- Wheel centre for a small classroom robot car, pushed on and pulled off by hand. 10,000 a year, the same piece left and right.
- Datum: the wheel's middle plane, outward positive, in mm.
- Motor shaft: Ø5.4 with two flats 3.7 apart, ending at -5.7. The gearbox behind it has a Ø9 boss ending at -14.3.
- Between them stands the car's wall, from -8 to about -10, with a Ø9.8 hole. The hub must turn freely in it, but rest there when a child leans on the car.
- Tyre: 12 wide, bore 34.2, with a 2.4 wide bead at each edge and a hollow between.
- Pupils fix bricks to the wheel's face with Ø4.9 pins that grip 6.2 of thickness. The bricks' holes are 8 apart.
- Loads: 0.067 N·m at motor stall; 55 N on the tyre when leaned on.

The shaft ends short of the wheel, so the hub has to reach in through the wall. A 9 mm stub does that and stops 0.6 mm from the gearbox's boss. It has 0.4 mm of air in the wall's hole and then bears on it. There the bending is 55 N × 9 mm = 495 N·mm on about 60 mm³, or 8 MPa, which ABS carries easily.

The socket grips 8 mm of shaft. Its flats drive with 0.1 mm of play, and four crush ribs standing 3.5 mm apart take up that play and hold the hub on.

The rim is 35 mm across, so it stretches the tyre by 0.8 mm. A ridge 7.2 mm wide and 0.6 mm high keeps the beads apart.

Six spokes are 6.2 mm thick, the pin's grip, and each carries a pin hole with 1.5 mm of wall round it. The hub is injection moulded, with draft running both ways from its middle.

The pin holes lie on a radius of 9.24 mm, which puts every second hole 16 mm apart, twice the bricks' pitch, and lets a three-hole beam sit on two pins. On a radius of 10 mm they would lie 10, 17.3 and 20 mm from each other; none of these is a multiple of 8 mm, so a brick would hang on one pin and could swivel. The beam's round ends reach 13.2 mm from the axle and stay inside the rim, whose bore has a radius of 15.3 mm. Neighbouring spokes stand 1.2 mm apart, and the mould's steel between them is at most 4.2 mm tall. The necks are 5 mm long, so that they run 0.9 mm into the rim.

The part in build123d (millimetres):

```python
"""Hub. The wheel's middle lies on z = 0 and its outer face looks to +z."""

from math import radians, tan
from build123d import *

UP = (Align.CENTER, Align.CENTER, Align.MIN)
DOWN = (Align.CENTER, Align.CENTER, Align.MAX)
DRAFT = 0.6  # degrees, of moulded walls that state no other
SLOPE = tan(radians(DRAFT))
LAND = 2.8  # the part of a moulded seat that has no draft
PIN_D = 4.9
TYRE_W = 12
WHEEL_Y = 52
RIM_D, RIM_MOUTH_D, RIM_BORE_D = 35, 32, 30.6
BEAD_W = 2.4
RIDGE_W, RIDGE_H = TYRE_W - 2 * BEAD_W, 0.6  # stands between the beads
SPOKES, SPOKE_R, SPOKE_D, SPOKE_NECK = 6, 9.24, 8, 3.6  # every second pin hole is 16 apart, twice the bricks' pitch
SPOKE_OUT, SPOKE_IN = 2, -4.2  # faces of the spokes, from the wheel's middle: a Technic pin's grip of 6.2
NAVE_D, NAVE_BORE = 12.6, 7.6
STUB_D, STUB_GRIP, STUB_FLOOR, SHAFT_PLAY = 9, 8, 1.6, 0.1
CRUSH_D, CRUSH_PITCH, CRUSH = 0.7, 2.4, 0.2  # ribs in the socket, and how much closer they stand than the flats
TT_T = 18.8
TT_SHAFT, TT_FLAT, TT_OUT = 5.4, 3.7, 9
MOTOR_Y = 18.5  # the gearbox's inner face
SHAFT_END = MOTOR_Y + TT_T + TT_OUT


def post(d, height):
    """A drafted round post on z = 0; d holds at its top."""
    return Solid.make_cone(d / 2 + height * SLOPE, d / 2, height)


half, rim, lean = TYRE_W / 2, RIM_D / 2, 0.1
shaft_end = SHAFT_END - WHEEL_Y
with BuildPart() as hub:
    with BuildSketch(Plane.XZ):
        Polygon((RIM_MOUTH_D / 2, half), (RIM_BORE_D / 2 + 0.05, SPOKE_OUT), (RIM_BORE_D / 2, 0), (RIM_BORE_D / 2 + 0.1, SPOKE_IN), (RIM_MOUTH_D / 2 - 0.3, -half),
                (rim, -half), (rim + lean, -RIDGE_W / 2), (rim + RIDGE_H - 0.05, -RIDGE_W / 2 + RIDGE_H), (rim + RIDGE_H, 0), (rim + RIDGE_H - 0.05, RIDGE_W / 2 - RIDGE_H),
                (rim + lean, RIDGE_W / 2), (rim, half), align=None)
    revolve(axis=Axis.Z)
    with BuildSketch(Plane.XZ):
        Polygon((0, SPOKE_OUT), (0, shaft_end - STUB_GRIP), (STUB_D / 2 - 0.5, shaft_end - STUB_GRIP), (STUB_D / 2 - lean, shaft_end - STUB_GRIP + 0.4), (STUB_D / 2, shaft_end),
                (NAVE_D / 2 - lean, shaft_end), (NAVE_D / 2, 0), (NAVE_D / 2 - 0.04, SPOKE_OUT), align=None)
    revolve(axis=Axis.Z)
    for amount in (SPOKE_OUT, SPOKE_IN):
        with BuildSketch():
            with PolarLocations(SPOKE_R, SPOKES):
                Circle(SPOKE_D / 2)
        extrude(amount=amount, taper=1)
        with BuildSketch():
            with PolarLocations(SPOKE_R + SPOKE_D / 2 + 0.5, SPOKES):
                Rectangle(5, SPOKE_NECK)
        extrude(amount=amount, taper=1)
    with Locations((0, 0, SPOKE_OUT)):
        with PolarLocations(SPOKE_R, SPOKES):
            Cylinder(PIN_D / 2, SPOKE_OUT - SPOKE_IN, align=DOWN, mode=Mode.SUBTRACT)
            Cone(PIN_D / 2, PIN_D / 2 + 0.2, 0.2, align=DOWN, mode=Mode.SUBTRACT)
            with Locations((0, 0, SPOKE_IN - SPOKE_OUT)):
                add(post(PIN_D, -SPOKE_IN), mode=Mode.SUBTRACT)
        Cone(NAVE_BORE / 2 - lean, NAVE_BORE / 2, SPOKE_OUT - shaft_end - STUB_FLOOR, align=DOWN, mode=Mode.SUBTRACT)
    # Socket for the TT motor's two-flat shaft, with crush ribs and a lead-in
    for amount, taper in ((LAND, 0), (LAND - STUB_GRIP, -DRAFT)):
        with BuildSketch(Plane.XY.offset(shaft_end - LAND)):
            Circle((TT_SHAFT + SHAFT_PLAY) / 2)
            Rectangle(TT_FLAT + SHAFT_PLAY, 2 * TT_SHAFT, mode=Mode.INTERSECT)
        extrude(amount=amount, taper=taper, mode=Mode.SUBTRACT)
    with Locations((0, 0, shaft_end - LAND)):
        with GridLocations(TT_FLAT - CRUSH + CRUSH_D, CRUSH_PITCH, 2, 2):
            Cylinder(CRUSH_D / 2, LAND, align=UP)
            Cone(0.1, CRUSH_D / 2, 1.5, align=DOWN)
    with Locations((0, 0, shaft_end - STUB_GRIP)):
        Cone(TT_SHAFT / 2 + 0.3, TT_FLAT / 2 - 0.2, 1.3, align=UP, mode=Mode.SUBTRACT)

result = hub.part
```
